The fixed half of a small outer-rotor motor: it joins stator and bearings to a drone's arm.

All heights are from the arm's top face, on the rotor's axis. Four M3 screws come up through the arm on a 16 mm circle, at 45 degrees to the arm's length, and reach 4 mm above it. The stator, 23 mm across, lies from 7.2 to 13.7 mm; its bore is 10.6 mm with a flat 5.05 mm from the axis, which must point outward along the arm. Two 4 x 9 x 4 mm ball bearings sit at 1.8 to 5.8 and 9.7 to 13.7 mm. The shaft's retaining washer, 6 mm across, turns below the lower one. The spinning bell, 29 mm across, starts at 5.5 mm, and the windings at about 6 mm.

The rotor pulls upward with 18 N through the lower bearing, and the torque peaks at 0.22 N m. Cooling is by open air. 8,000 a year.

Two bearings and a stator must share one axis, so this is a turned part, in 7075-T6 bar. The cross-shaped foot is milled afterwards.

A bearing seat of 8.99 mm is bored from each end, a light press on the 9 mm rings. Between them a 7.8 mm bore leaves a shoulder. The rotor's pull drives the lower bearing up against it: 18 N on about 16 mm² is 1 MPa.

The tube is 10.56 mm across, which leaves 0.02 mm a side for glue in the stator. Its wall is 0.8 mm, and 0.5 mm at the flat. A 12.2 mm boss below carries the stator's underside at 7.2 mm.

The foot is 4 mm high, so it clears the bell by 1.5 mm and gives the screws 4 mm of thread. Its arms are 5.4 mm wide, with air between them. Torque adds only 0.22 N m / 8 mm / 4 = 7 N a screw.

The part in CadQuery (millimetres):

```python
"""Motor base."""

import math
import cadquery as cq

MOTOR_PCD = 16
STATOR_H = 6.5
STATOR_Z = 7.2
TUBE_D = 10.6
STATOR_TOP = STATOR_Z + STATOR_H
FOOT_H, FOOT_W, BOSS_D, BASE_CHAMFER, SEAT_CHAMFER = 4, 5.4, 12.2, 0.2, 0.3
TUBE_FLAT = 5.05  # from the axis: it clocks the stator, so that its leads leave along the arm
BEARING_D = 9
BEARING_W = 4
BEARING_LAND_D = 7.8
LOWER_BEARING_Z, UPPER_BEARING_Z, BEARING_SEAT_D = 1.8, STATOR_TOP - BEARING_W, BEARING_D - 0.01  # N7 seats
GLUE_LINE = 0.02


def disc(d, h, z=0):
    return cq.Workplane("XY", origin=(0, 0, z)).circle(d / 2).extrude(h)


def is_foot_corner(e):
    c = e.Center()
    return abs(math.hypot(c.x, c.y) - BOSS_D / 2 - 0.2) < 0.01 and 1 < min(abs(c.x), abs(c.y))


def is_seat_rim(e):
    return abs(e.radius() - BEARING_SEAT_D / 2) < 0.001 and not 0.1 < e.Center().z < STATOR_TOP - 0.1


def base_cross():
    cross = disc(BOSS_D + 0.4, FOOT_H)
    for angle in (45, -45):
        cross = cross.union(cq.Workplane("XY").slot2D(MOTOR_PCD + FOOT_W, FOOT_W, angle).extrude(FOOT_H))
    return cross.edges("|Z").filter(is_foot_corner).fillet(1.6)


part = (
    base_cross()
    .union(disc(BOSS_D, STATOR_Z))
    .union(disc(TUBE_D - 2 * GLUE_LINE, STATOR_TOP))
    .cut(disc(BEARING_LAND_D, STATOR_TOP))
    .cut(disc(BEARING_SEAT_D, LOWER_BEARING_Z + BEARING_W))
    .cut(disc(BEARING_SEAT_D, BEARING_W, UPPER_BEARING_Z))
)
part = part.edges("%CIRCLE").filter(is_seat_rim).chamfer(SEAT_CHAMFER)
part = part.faces(">Z").edges(cq.selectors.RadiusNthSelector(-1)).chamfer(BASE_CHAMFER)

tube_flat = cq.Workplane("XY", origin=(TUBE_FLAT - GLUE_LINE, 0, STATOR_Z)).box(
    2, TUBE_D, STATOR_H, centered=(False, True, False)
)
motor_holes = cq.Workplane("XY").polarArray(MOTOR_PCD / 2, 45, 360, 4).circle(1.5).extrude(FOOT_H)

result = part.cut(tube_flat).cut(motor_holes)
```
